- Lid over the greased drive of an electric knife. 100,000 a year.
- Datum: x from the middle, y from the nose, z from the worktop.
- Drive frame: top z 38.6; 2.9 screws at x ±13.2, y 17.5 and 59. Its cheeks, 20.6 to 21.1 apart, stand between y 82 and 110 and taper to a top at z 60.9, from y 88.5 to 100. Its rear wall, y 109.8 to 113, rises to z 44.
- Two blade carriers to hold down: tops z 38.5, x 0.6 to 7 each side, from y 10 at mid-stroke, moving 3.5 each way. Pushed up with 71 N at the front.
- Their yokes: x ±10, y 80 to 110 with their stroke, up to z 67.1, upper corners rounded to 9.2. In front they slope down to z 38.5 at y 69.
- Release button at y 46: a stem up to 3.6 x 3.5 passes down to the latches; its shoulder must stop at z 44.1 under 50 N. Return spring Ø10 inside, foot z 41.1.
- LED, Ø3.8 flange, at y 21, base z 47.5, live; an insulating cap of Ø6.6 bore comes over it, its roof at z 53.
- Warm motor behind y 113.

The lid guides the moving carriers, so it must stay flat under load and warmth. Glass-filled, flame-retardant PA6 does that, and one moulding replaces a guide plate, a grease hood and a lamp holder.

- A 2.5 mm plate lies 0.1 mm above the carriers. The 71 N acts ahead of the front screws, so a 5 mm high rib crosses the plate there.
- A 1 mm wide rib reaches down between the carriers and keeps them apart. It is interrupted at the stem.
- A hood with 1.6 mm walls ends 0.9 mm above the yokes and keeps the grease in. It is notched round the frame's cheeks with 0.1 mm of room.
- A 9.4 mm collar centres the spring, guides the stem in a 3.9 x 3.8 hole, and takes the button's shoulder on its top.
- A post, Ø6.4 at z 53, holds the LED in a 4 mm bore, with slots for its leads. A slotted clip holds those leads further back.

The part in CadQuery (millimetres):

```python
"""Drive cover. Keeps the carriers down and the grease in, guides the release stem and holds the LED."""

import math
import cadquery as cq

DRAFT = 0.6
CLEAR_D = 3.2
LAMP_Y = 21
LAMP_Z = 47.5
SOCKET_D = 6.4
SOCKET_TOP = 53
LEAD_D = 1.6
COVER_CLIP = (5, 34)
MODULE = 1
STARTS = 3
TEETH = 24
WORM_D = 9
LEAD_ANGLE = math.degrees(math.asin(STARTS * MODULE / WORM_D))
WHEEL_D = TEETH * MODULE / math.cos(math.radians(LEAD_ANGLE))
YOKES_W = 20
CAM_D = 15
MOTOR_Y, MOTOR_Z = 113, 35
WHEEL_SWELL = 0.15  # room between worm and worm wheel, whose nylon grows with damp and heat
WHEEL_Y, WHEEL_Z = 95, MOTOR_Z + (WORM_D + WHEEL_D) / 2 + WHEEL_SWELL
CHEEK_H, CHEEK_FRONT, CHEEK_REAR = 8.5, 6.5, 5  # the cheeks' top, from the pin's centre: over two diameters to every edge
PLAY = 0.1
CARRIER_TOP = 38.5
CARRIER_W = 7
DIVIDER_W, DIVIDER_H = 1, 1.5  # ribs of frame and cover between the carriers
YOKE_R = CAM_D / 2 + 3.7
FRAME_FRONT = 10
FRAME_STEP = 68
FRAME_TOP = CARRIER_TOP + PLAY
FRAME_SCREWS = [(x, y) for y in (17.5, 59) for x in (-13.2, 13.2)]
MOTOR_WALL = 3.2
MOTOR_WALL_TOP = MOTOR_Z + 9
PLATE_FRONT, PLATE_T, HOOD_TOP, HOOD_WALL = 6, 2.5, 68, 1.6
PLATE_TOP = FRAME_TOP + PLATE_T
RELEASE_Y = 46
RELEASE_SEAT_Z = 64
STEM_W, STEM_L, COLLAR_TOP = 3.6, 3, PLATE_TOP + 3
RELEASE_SPRING = 12, 1, RELEASE_SEAT_Z - PLATE_TOP  # outside, wire, fitted length


def tan(degrees):
    return math.tan(math.radians(degrees))


def across(points, half=90):
    """A side view (y, z), extruded across the knife."""
    return cq.Workplane("YZ", origin=(-half, 0, 0)).polyline(points).close().extrude(2 * half)


def post(x, y, tip, root, d):
    """A round boss or core pin along z, d across at its tip and drafted toward its root."""
    h = abs(root - tip)
    cone = cq.Solid.makeCone(d / 2, d / 2 + h * tan(DRAFT), h, cq.Vector(x, y, tip), cq.Vector(0, 0, root - tip))
    return cq.Workplane(obj=cone)


def rib(x, y, tip, root, w, l, draft=DRAFT):
    """A rib or pocket along z, w by l at its tip and drafted toward its root."""
    grow = 2 * abs(root - tip) * tan(draft)
    return (
        cq.Workplane("XY", origin=(x, y, tip))
        .rect(w, l)
        .workplane(offset=root - tip)
        .rect(w + grow, l + grow)
        .loft(ruled=True)
    )


def lead_slot(x, y, floor):
    return rib(x, y, floor, floor + 10, LEAD_D - 0.15, 5)


def cheek_outline(grow=0):
    """Side view of the cheeks that carry the cross pin."""
    top = WHEEL_Z + CHEEK_H + grow
    return [(MOTOR_Y - MOTOR_WALL + grow, MOTOR_WALL_TOP + grow), (WHEEL_Y + CHEEK_REAR + grow, top), (WHEEL_Y - CHEEK_FRONT - grow, top), (WHEEL_Y - 13 - grow, FRAME_TOP)]


def hood(grow=0):
    """The room over wheel and yokes; grow gives the outside of its wall."""
    top, rear = HOOD_TOP + grow, MOTOR_Y - MOTOR_WALL + 0.5 + grow
    front = FRAME_STEP - 1.5 - 1.2 * grow
    profile = [
        (front, FRAME_TOP),
        (rear + (top - FRAME_TOP) * tan(DRAFT), FRAME_TOP),
        (rear, top),
        (front + (top - FRAME_TOP) * tan(30), top),
    ]
    return (
        across(profile, YOKES_W)
        .edges("|X").edges(">Z").fillet(YOKE_R - 2 + grow)
        .intersect(rib(0, WHEEL_Y, top + 1, FRAME_TOP - 1, YOKES_W + 0.6 + 2 * grow, 80))
    )


def cheek_room():
    return across([*cheek_outline(PLAY), (MOTOR_Y + 5, FRAME_TOP), (MOTOR_Y + 5, MOTOR_WALL_TOP + PLAY)])


cover = (
    cq.Workplane("XY", origin=(0, (PLATE_FRONT + FRAME_STEP) / 2, FRAME_TOP))
    .rect(2 * CARRIER_W + 5, FRAME_STEP - PLATE_FRONT)
    .extrude(PLATE_T)
    .edges("|Z").fillet(2.5)
)
for x, y in FRAME_SCREWS[1::2]:
    cover = cover.union(cq.Workplane("XY", origin=(0, y, FRAME_TOP)).slot2D(2 * x + 7.4, 7.4).extrude(PLATE_T))
cover = cover.cut(
    cq.Workplane("XY", origin=(0, 0, FRAME_TOP)).pushPoints(FRAME_SCREWS).circle(CLEAR_D / 2).extrude(PLATE_T)
)
cover = cover.union(hood(HOOD_WALL)).cut(hood()).cut(cheek_room())
for y0, y1 in ((FRAME_FRONT + 1, RELEASE_Y - 3), (RELEASE_Y + 3, FRAME_STEP - 3)):
    cover = cover.union(rib(0, (y0 + y1) / 2, FRAME_TOP - DIVIDER_H, FRAME_TOP, DIVIDER_W, y1 - y0))
cover = (
    cover
    .union(rib(0, FRAME_SCREWS[0][1] - 4, PLATE_TOP + 5, PLATE_TOP, 2 * CARRIER_W + 4, 1.8))  # stiffens the front, where the cut presses up
    .union(post(0, RELEASE_Y, COLLAR_TOP, PLATE_TOP, RELEASE_SPRING[0] - 2 * RELEASE_SPRING[1] - 0.6))  # centres the spring
    .cut(rib(0, RELEASE_Y, FRAME_TOP, COLLAR_TOP, STEM_W + 0.3, STEM_L + 0.8))
    .union(post(0, LAMP_Y, SOCKET_TOP, PLATE_TOP, SOCKET_D))
    .union(rib(*COVER_CLIP, PLATE_TOP + 4.5, PLATE_TOP, 5, 1.4))
    .cut(post(0, LAMP_Y, LAMP_Z, SOCKET_TOP, 4))
    .cut(rib(0, LAMP_Y, PLATE_TOP, SOCKET_TOP, 3.2, LEAD_D))
    .cut(rib(0, LAMP_Y + 2, PLATE_TOP, SOCKET_TOP, LEAD_D + 0.1, 4))
    .cut(lead_slot(*COVER_CLIP, PLATE_TOP))
)

result = cover
```
